A gearbox stands on an 8 mm aluminium deck and slides 2 mm each way to tension a belt, then is clamped. This piece takes its clamping screws under the deck, where a spanner hardly has room.

Positions from the gearbox's axis, at mid-slide:
- Four M5 screws on a 70 mm circle, at 45° to the slide, come down through slots and reach 5 mm below the deck.
- The space below is a pocket 62 mm wide. Its end wall is 34 mm away along the slide, with corners of 9 mm radius.
- A toothed pulley, 46.6 mm across, is already on the shaft, and the piece must go on over it.
- The belt runs 11.5 mm below the deck.
- Belt load: 400 N along the slide, held by the clamping.
- Made 500 times a year; dry, some belt dust.

Four loose nuts would spin and fall into the belt, so one plate carries all four threads. It is 61 mm wide in a 62 mm pocket: free to slide with the gearbox, but unable to turn while the screws are tightened.

I cut it by laser from 5 mm S235, then drill and tap it in a jig. Steel gives a sound M5 thread at one diameter of depth, and 5 mm is just what the screws reach. It also stays well above the belt.

The middle is a 51 mm hole, which passes the 46.6 mm pulley with 2.2 mm all round and still leaves 7 mm of steel up to each thread. The corners are rounded to 8 mm. Square ones would strike the pocket's 9 mm corners even at mid-slide. Nor is 6 mm enough for the whole slide: at the full 2 mm towards the end wall it leaves only 0.08 mm, and a plate lying 0.25 mm off centre, half its side play, touches after 1.7 mm. At 8 mm the corners stay clear over the whole slide, and there is still 2.3 mm of steel outside each thread. Zinc plating keeps rust out of the belt's space.

The part in FreeCAD (millimetres):

```python
"""Nut plate. It slides under the deck with the gearbox and takes its four screws."""

import math
import FreeCAD as App
import Part
from FreeCAD import Vector

NUT_PLATE_W, NUT_PLATE_T, NUT_PLATE_R, NUT_PLATE_BORE = 61, 5, 8, 51
GEARBOX_CIRCLE = 70


def on_circle(diameter, count, first=0):
    turns = [math.radians(first + 360 * k / count) for k in range(count)]
    return [(diameter / 2 * math.cos(a), diameter / 2 * math.sin(a)) for a in turns]


CORNER_HOLES = on_circle(GEARBOX_CIRCLE, 4, 45)


plate = Part.makeBox(NUT_PLATE_W, NUT_PLATE_W, NUT_PLATE_T,
                     Vector(-NUT_PLATE_W / 2, -NUT_PLATE_W / 2, 0))
upright = [e for e in plate.Edges if abs(e.CenterOfMass.z - NUT_PLATE_T / 2) < 1e-6]
plate = plate.makeFillet(NUT_PLATE_R, upright)
plate = plate.cut(Part.makeCylinder(NUT_PLATE_BORE / 2, NUT_PLATE_T))
for x, y in CORNER_HOLES:
    plate = plate.cut(Part.makeCylinder(5 / 2, NUT_PLATE_T, Vector(x, y, 0)))

result = plate
Part.show(result)
```
